A soft robotic thumb has a base that bends in two directions round a 2.8 mm steel conduit. Five parts, 5 mm apart along the conduit, keep three pull cords at fixed distances from it and stop it from kinking. Seen along the thumb from its centre line, −y to the front, the conduit is at (0.9, 0) and the cords run in 2 mm ceramic eyelets at (0, −10), (−5.5, −0.9) and (5.5, −0.9). A sensor lead of 0.5 mm passes at (0, −4.5). With the base bent forward, the front cord pulls the parts outward with up to 19 N, and a taut side cord pulls its eyelet forward with as much. With the base straight, the front cord presses the lowest part inward with up to 28 N and toward the thumb's tip with up to 6 N, since it comes from (0, −8) close below. The skin is at least 13 mm away in front and 8 mm at −x, and each part must fit in a thin slot in the rubber. That makes 500 a year.

One flat plate can hold all four lines, since the cords pull in its plane or close to it. It is a T: a bar, 3.4 mm wide, joins the two side eyelets, a stem of the same width reaches the front one, and a 5.6 mm disc surrounds the conduit.

The conduit's hole is 3.1 mm, so the plate slides along it and can tip a little as it bends, and 1.25 mm of metal is left round it. The eyes are 2.2 mm. Beside the front eye, 19 / (2 × 0.6 × 0.4) gives 40 MPa on average. The 1.8 mm hole for the lead leaves 1.6 mm of stem: 28 / (1.6 × 0.4) = 44 MPa in the lowest plate, where the cord presses inward. Even as a free strut, 7.4 mm long and only 1.6 mm wide, the stem would buckle only at 73 N. But the slanting cord also pushes that plate's front eye toward the tip with 6 N. If the disc were held fast, this would bend the stem at the lead's hole with 6 × 5.5 / (1.6 × 0.4² / 6) = 770 MPa, and the 28 N would add to it. The plate can tip on the conduit, so the rubber beside it must take this push. Whether the rubber keeps the lowest plate from tipping is still to be tried on a thumb, with the front cord at full pull. A side cord that pulls forward bends its arm of the bar: beside the disc, 19 × 3.6 / (0.4 × 3.4² / 6) = 89 MPa. Strip rolled to full hardness yields at over 900 MPa.

The tips end 11.7 mm in front and 7.2 mm to the side, so the plate stays under the skin. Spring strip of 0.4 mm, stainless 301, suits the thin slot. At this number it is cut by laser, then tumbled and painted.

CAD program (CadQuery, mm):

```python
"""Mound yoke."""

import cadquery as cq

CONDUIT_HOLE_D = 3.1
CONDUIT_TIPS = 0.9
SWING_LEVER = 5.5
MOUND_CORDS = {"opposition": (0, -10), "swing": (-SWING_LEVER, -CONDUIT_TIPS), "adductor": (SWING_LEVER, -CONDUIT_TIPS)}
MOUND_LEAD = (0, -4.5)
YOKE_T = 0.4
YOKE_W = 3.4
YOKE_EYE_D = 2.2
MOUND_YOKE_HUB_D = 5.6
MOUND_YOKE_LEAD_D = 1.8

flexor = (CONDUIT_TIPS, 0)
reach = -MOUND_CORDS["opposition"][1]

plate = (
    cq.Workplane("XY")
    .center(0, -CONDUIT_TIPS)
    .slot2D(2 * SWING_LEVER + YOKE_W, YOKE_W)
    .extrude(YOKE_T)
    .union(cq.Workplane("XY").center(0, -reach / 2).slot2D(reach + YOKE_W, YOKE_W, 90).extrude(YOKE_T))
    .union(cq.Workplane("XY").center(*flexor).circle(MOUND_YOKE_HUB_D / 2).extrude(YOKE_T))
)

eyes = cq.Workplane("XY").pushPoints(list(MOUND_CORDS.values())).circle(YOKE_EYE_D / 2).extrude(YOKE_T)
conduit = cq.Workplane("XY").center(*flexor).circle(CONDUIT_HOLE_D / 2).extrude(YOKE_T)
lead = cq.Workplane("XY").center(*MOUND_LEAD).circle(MOUND_YOKE_LEAD_D / 2).extrude(YOKE_T)

result = plate.cut(eyes).cut(conduit).cut(lead)
```
